Design the bearing housing that a lift arm's head is welded round. It turns on two tapered roller bearings, both 130 mm outside, 29 mm wide below and 27.25 mm above; the lower one's outer face is the datum, and the upper one's lies 189 mm higher. Each takes about 30 kN sideways. A 130 × 12 mm shaft seal closes each end. Between the bearings a dry brake works on an 80 mm drum, shut off from the grease by two seals of 115 × 10 mm, and the 21.8 mm spigot of its boss enters from the rear, 89 mm above the datum. Two ribs, 150 mm apart, and two webs are welded to the outside. Our lathes can't swing the welded head. We build sixty a year.

The ribs' spacing sets the outside at 150 mm, which leaves 10 mm of wall round the 130 mm seats. I turn it from thick S355 tube. Each end reaches 15 mm past its bearing, 12 for the seal and 3 for a gap, so the length is 189 + 30 = 219 mm.

Welding ribs and webs to it will pull the seats out of round. They are finished only afterwards, with an orbiting grinding wheel while the head stands still, to 0.035 mm under the bearings' diameter. Both seats are open from their ends for that.

Behind each bearing the bore steps to 118 mm, a 6 mm shoulder for the cup and room for the rollers' cage. A short taper leads to the inner seal's 115 mm seat, and the 110 mm middle bore stops that seal. A 22 mm hole at the rear takes the brake's boss.

The model, in CadQuery:

```python
"""Slew housing. Its lower end is z = 0, 15 mm below the lower bearing's outer face; the rear is toward -x."""

import cadquery as cq

LEAD_IN = 1
SLEW_MAIN, SLEW_BEARING = (85, 130, 29, 29, 22), (75, 130, 27.25, 25, 22)  # 32017 X and 30215
SLEW_CUP_D = SLEW_BEARING[1]
SLEW_SEAL_W = 12
SEAL_GAP = 3
CUP_GRIP = 0.035
SLEW_HOUSING_D, SLEW_HOUSING_L = 150, 219
SLEW_CAGE_D, SLEW_CAGE_L, SLEW_HOUSING_BORE = 118, 8, 110
DRUM_SEAL_D = 115
DRUM_SEAL_W = 10
SLEW_INSET = SLEW_SEAL_W + SEAL_GAP
DRAG_Z = 104
DRAG_SPIGOT_D = 22


def drum_seal_depth(bearing):
    """How deep an inner seal's shoulder lies under the housing's end."""
    return SLEW_INSET + bearing[2] + SLEW_CAGE_L + DRUM_SEAL_W


bore, top = SLEW_CUP_D - CUP_GRIP, SLEW_HOUSING_L


def steps(bearing):
    seat, seal = SLEW_INSET + bearing[2], drum_seal_depth(bearing)
    return [(bore, 0), (bore, seat), (SLEW_CAGE_D, seat), (SLEW_CAGE_D, seal - DRUM_SEAL_W - 3),
            (DRUM_SEAL_D, seal - DRUM_SEAL_W), (DRUM_SEAL_D, seal), (SLEW_HOUSING_BORE, seal)]


corners = [
    (SLEW_HOUSING_D, 0), (SLEW_HOUSING_D, top),
    *[(d, top - z) for d, z in steps(SLEW_BEARING)], *steps(SLEW_MAIN)[::-1]]

part = (
    cq.Workplane("XZ")
    .polyline([(d / 2, z) for d, z in corners])
    .close()
    .revolve(360, (0, 0, 0), (0, 1, 0))
    .faces("<Z or >Z")
    .edges()
    .chamfer(LEAD_IN)
)

drag_hole = (
    cq.Workplane("YZ", origin=(-SLEW_HOUSING_D / 2, 0, DRAG_Z))
    .circle(DRAG_SPIGOT_D / 2)
    .extrude(SLEW_HOUSING_D / 4)
)

result = part.cut(drag_hole)
```
